We need the crank that moves a robot's forearm through a link, and carries its counterweights.

Datum: the crank's axis and the robot's middle plane; x runs along the crank, y up.
- Drive: a reducer face 122 mm from the plane, spigot 100 × 5 mm, eight M16 on 150 mm, 7 kN m at peak.
- Inner support: a ball bearing, 100 mm outside, 12 to 33 mm from the plane. It must float endways.
- Link: its pin at x = 500, shank 48 mm, four M8 on 66 mm. The link lies from −3 to 67 mm from the plane and swings past the crank. It pulls up to 33 kN.
- Weights: three of 38 kg, on two M20 studs at (680, −100) and (762, −42).
- Zero: an 8 mm gauge pin at (165, −45).

Nothing may come nearer the plane than 8 mm at the hub. 200 a year.

Hub, pin boss and weight seat lie at different depths, which suits a casting better than plate. Ductile iron takes the changing load, and at 200 a year sand moulds are enough.

A solid web, 42 mm thick and 76 to 118 mm from the plane, joins them. It passes the link with 9 mm to spare. Beside the hub it is about 130 mm deep: 5.5 kN m over 118,000 mm³ is 47 MPa; the link's 65 mm offset adds up to 56.

The hub is 210 mm across and runs from 12 to 122 mm, so it holds the reducer's spigot at one end and the bearing at the other. The bearing's seat is 100.02 mm wide and 0.5 mm deeper than the ring, which can slide. The pin boss is 60 mm long, to hold an overhung pin.

The mould parts at the web's inner face, and all bosses draft away from it. Only seats and holes are machined.

CAD program (CadQuery, mm):

```python
"""Crank."""

import math
import cadquery as cq

PITCH = {8: 1.25, 16: 2}
CLEARANCE = {20: 22}
TAP_DRILL = {8: 6.8, 16: 14}
DRAFT = 1.5
LEAD_IN = 0.8


def polar(radius, angle):
    return radius * math.cos(math.radians(angle)), radius * math.sin(math.radians(angle))


def circle(diameter, count, first=0.0):
    return [polar(diameter / 2, first + 360 * k / count) for k in range(count)]


def grid(xs, ys):
    return [(x, y) for x in xs for y in ys]


def both(value):
    return -value, value


CRANK_L = 500
SHOULDER_GEAR_OUT = 84
SHOULDER_GEAR_SPIGOT = 100
SHOULDER_GEAR_CARRIER_HOLES = circle(150, 8, 22.5)
SPIGOT_H = 5
SLIP = 0.02
FLOAT = 0.5  # along an axis that another bearing locates
HUB_BEARING_OUTER = 100
HUB_BEARING_WIDTH = 21
MASTER_PIN = 8  # at the crank's zero a gauge pin passes through reamed holes in the crank and in the turret that carries it
CHEEK_FACE = 206
J3_MASTER = (165, -45)
HUB_FACE = CHEEK_FACE - SHOULDER_GEAR_OUT
CAST_BORE = 93
CRANK_HUB_IN, CRANK_HUB_R, WEB_IN, WEB_OUT = 12, 105, 76, 118
CRANK_OUTLINE = [(0, 0, 66), (540, -150, -80), (660, -135, 25), (780, -55, 25), (770, 0, 20), (CRANK_L, 0, 54)]
LINK_W = 70
LINK_GAP = 5
PIN_BOSS_D = 88
PIN_BOSS_T = 60
PIN_SEAT = 48
LINK_NEAR = -3  # the link's face away from the crank, from the middle plane; plus is toward the reducer
PIN_BOSS_IN = LINK_NEAR + LINK_W + LINK_GAP
PIN_BOSS_OUT = PIN_BOSS_IN + PIN_BOSS_T
LINK_PIN_HOLES = circle(66, 4, 45)
WEIGHT_HOLES = [(680, -100), (762, -42)]
CRANK_TOOLING = [*grid((150, 400), both(35)), (700, -40)]


def belt(plane, posts):
    """The outline that runs anticlockwise round circles (x, y, radius); a negative radius is a hollow."""
    runs = []
    for (x0, y0, r0), (x1, y1, r1) in zip(posts, [*posts[1:], posts[0]]):
        way = math.degrees(math.atan2(y1 - y0, x1 - x0) - math.acos((r0 - r1) / math.hypot(x1 - x0, y1 - y0)))
        (dx0, dy0), (dx1, dy1) = polar(r0, way), polar(r1, way)
        runs.append(((x0 + dx0, y0 + dy0), (x1 + dx1, y1 + dy1), way))
    outline = plane.moveTo(*runs[-1][1])
    for (x, y, r), (_, _, way_in), (leave, onward, way_out) in zip(posts, [runs[-1], *runs], runs):
        turn = (way_out - way_in) % 360 - (360 if r < 0 else 0)
        dx, dy = polar(r, way_in + turn / 2)
        outline = outline.threePointArc((x + dx, y + dy), leave).lineTo(*onward)
    return outline.close()


def spun(points):
    """A solid of revolution about z from its half section (radius, z)."""
    return cq.Workplane("XZ").polyline(points).close().revolve(360, (0, 0, 0), (0, 1, 0))


def boss(radius, low, high, parting):
    """A round cast boss: the radius lies in the parting, the sides have draft."""
    slope = math.tan(math.radians(DRAFT))
    return spun([(0, low), (radius - (parting - low) * slope, low), (radius, parting),
                 (radius - (high - parting) * slope, high), (0, high)])


def tapped(face, spots, size, depth):
    """Cutters for tapped holes. Threads are plain, at the major diameter; blind ones end in the tap drill's point."""
    r = TAP_DRILL[size] / 2
    end = depth + 3 * PITCH[size]
    cutter = spun([(0, 0), (size / 2, 0), (size / 2, -depth), (r, -depth), (r, -end), (0, -end - 0.6 * r)]).val()
    return cq.Workplane("XY", origin=face).pushPoints(spots).eachpoint(lambda loc: cutter.moved(loc), True)


def web_holes(spots, diameter):
    return (cq.Workplane("XY", origin=(0, 0, WEB_IN)).pushPoints(spots)
            .circle(diameter / 2).extrude(WEB_OUT - WEB_IN))


# casting
web = (belt(cq.Workplane("XY", origin=(0, 0, WEB_IN)), CRANK_OUTLINE)
       .extrude(WEB_OUT - WEB_IN, taper=DRAFT)
       .faces(">Z").edges().fillet(6))
hub = boss(CRANK_HUB_R, CRANK_HUB_IN, HUB_FACE, WEB_IN)
pin_boss = boss(PIN_BOSS_D / 2, PIN_BOSS_IN, PIN_BOSS_OUT, WEB_IN).translate((CRANK_L, 0, 0))
crank = web.union(hub).union(pin_boss)

# hub bore, with the bearing's seat below and the reducer's spigot above
bearing_r = (HUB_BEARING_OUTER + SLIP) / 2
bearing_end = CRANK_HUB_IN + HUB_BEARING_WIDTH + FLOAT
spigot_r = SHOULDER_GEAR_SPIGOT / 2
spigot_end = HUB_FACE - SPIGOT_H - 1
hub_bore = spun([
    (0, CRANK_HUB_IN),
    (bearing_r + LEAD_IN, CRANK_HUB_IN),
    (bearing_r, CRANK_HUB_IN + LEAD_IN),
    (bearing_r, bearing_end),
    (CAST_BORE / 2, bearing_end),
    (CAST_BORE / 2, spigot_end),
    (spigot_r, spigot_end),
    (spigot_r, HUB_FACE - LEAD_IN),
    (spigot_r + LEAD_IN, HUB_FACE),
    (0, HUB_FACE),
])

# pin seat
pin_r = PIN_SEAT / 2
pin_bore = spun([
    (0, PIN_BOSS_IN),
    (pin_r, PIN_BOSS_IN),
    (pin_r, PIN_BOSS_OUT - LEAD_IN),
    (pin_r + LEAD_IN, PIN_BOSS_OUT),
    (0, PIN_BOSS_OUT),
]).translate((CRANK_L, 0, 0))

result = (
    crank.cut(hub_bore)
    .cut(pin_bore)
    .cut(tapped((0, 0, HUB_FACE), SHOULDER_GEAR_CARRIER_HOLES, 16, 30))
    .cut(web_holes(WEIGHT_HOLES, CLEARANCE[20]))
    .cut(tapped((CRANK_L, 0, PIN_BOSS_OUT), LINK_PIN_HOLES, 8, 16))
    .cut(web_holes([J3_MASTER], MASTER_PIN))
    .cut(web_holes(CRANK_TOOLING, 8))
)
```
